Design the driven roller's body for a flat belt conveyor.

From the roller's axis and mid-length:
- The belt is 300 mm wide and 3 mm thick. Its underside must run 30 mm above the axis. It has no guide rib, so the roller has to keep it centred.
- A steel journal goes into each end. Its plug is 30.07 mm in diameter and 40 mm long, and finishes flush with the roller's end face.
- The frame's beams leave 305 mm between them.

One journal brings in all the torque: 17 N m rated, 30 N m at peak, at 70 rpm. The conveyor carries one 20 kg tray at a time and runs both ways, indoors. Ten rollers a year.

The belt's height fixes the diameter at 60 mm. A length of 302 mm carries the whole belt and leaves 1.5 mm to each beam.

To centre the belt in both directions, the roller is crowned. The middle 182 mm is cylindrical, and each end falls by 0.4 mm in radius.

I turn it from 6061-T6 in two chuckings. A 28 mm bore runs through, opened to 30 mm for 40 mm at each end. The 1 mm ledge stops the plug where its face is flush, and a 0.5 mm lead-in starts it.

The 0.07 mm of interference has to carry the torque without a key. It presses with about 72 MPa, so at a friction of 0.1 one plug holds 0.1 × 72 × π × 30 × 38 × 15 = 390 N m, against 30. The hoop stress in the 15 mm wall is about 120 MPa, under half of the alloy's yield.

The model, in CadQuery:

```python
"""Drive roller."""

import cadquery as cq

ROLLER, ROLLER_LENGTH, ROLLER_BORE, CROWN, CROWN_LENGTH = 60, 302, 28, 0.4, 60
PLUG = 30
PLUG_LENGTH = 40


def half_section(points):
    """(radius, z) points of a turned piece."""
    return cq.Workplane("XZ").polyline(points).close()


def both_ends(points):
    return [(r, -z) for r, z in reversed(points)] + points


ROLLER_END = ROLLER_LENGTH / 2
ROLLER_SHAPE = both_ends([
    (ROLLER / 2, ROLLER_END - CROWN_LENGTH),
    (ROLLER / 2 - CROWN, ROLLER_END - 0.5),
    (ROLLER / 2 - CROWN - 0.5, ROLLER_END),
])
seat_d = PLUG
seat_depth = PLUG_LENGTH

inside = both_ends([
    (ROLLER_BORE / 2, ROLLER_END - seat_depth),
    (seat_d / 2, ROLLER_END - seat_depth),
    (seat_d / 2, ROLLER_END - 0.5),
    (seat_d / 2 + 0.5, ROLLER_END),
])

result = half_section(ROLLER_SHAPE + inside[::-1]).revolve(360, (0, 0, 0), (0, 1, 0))
```
